A moulded rubber diaphragm needs a metal core to pull and push it. Datum: middle of the diaphragm's top face, z up.
- Diaphragm: 52 mm free diameter. Its middle 30 mm must stay flat, and rubber is to be bonded round the core, with at least 1.5 mm over the top.
- Connecting rod: M5 thread, tapped 10 mm deep. A shim ring, 5 × 10 mm and nominally 0.5 mm thick, lies on the rod, and the core seats on it at z = -8.
- Screwed in by hand, by the diaphragm's rim.
- Load: 155 N, repeated at 2,800 per minute, while the rod tilts 2.9° each way.
- Moist air and ethanol vapour above; warm air below.
- Two per pump, 10,000 a year.

The part is round throughout, so it is turned from free-cutting bar in one chucking and zinc plated.

A disc of 26 mm diameter and 2 mm thickness keeps the diaphragm's middle flat. It stops short of the 30 mm zone, which leaves room for rubber round its edge. Its top lies 1.8 mm below the surface, so no steel meets the gas.

Below the disc, a 10 mm boss runs down to the seat and matches the shim ring. This broad shoulder holds the stud square to the rod as it tilts.

The thread starts behind a relief, 3.8 mm in diameter and 1.5 mm long, so that the shoulder can seat fully. The relief is the smallest section: 155 / 11.3 = 14 MPa in straight pull. The disc is stressed more, in bending where it meets the boss. With the whole load at its edge, 8 mm out, and a section modulus of π × 10 × 2² / 6 = 20.9 mm³, that is 155 × 8 / 20.9 = 59 MPa. Both are low for repeated load. The stud ends 8 mm below its seat, clear of the bottom of the rod's hole.

The model, in OpenSCAD:

```openscad
// Diaphragm stud. Origin at the middle of the diaphragm's top face.

$fn = 96;

stud_d = 26;
stud_top = 1.8;
stud_t = 2;
stud_boss_d = 10;
stud_seat = 8;
stud_l = 8;

under = -stud_top - stud_t;
end = -stud_seat - stud_l;

// A solid of revolution about z through [radius, z] points.
module turned(points) {
    rotate_extrude()
        polygon(points);
}

turned([
    [0, -stud_top],
    [stud_d / 2, -stud_top],
    [stud_d / 2, under],
    [stud_boss_d / 2, under],
    [stud_boss_d / 2, -stud_seat],
    [1.9, -stud_seat],
    [1.9, -stud_seat - 1.5],
    [2.5, -stud_seat - 1.5],
    [2.5, end + 0.6],
    [1.9, end],
    [0, end]
]);
```
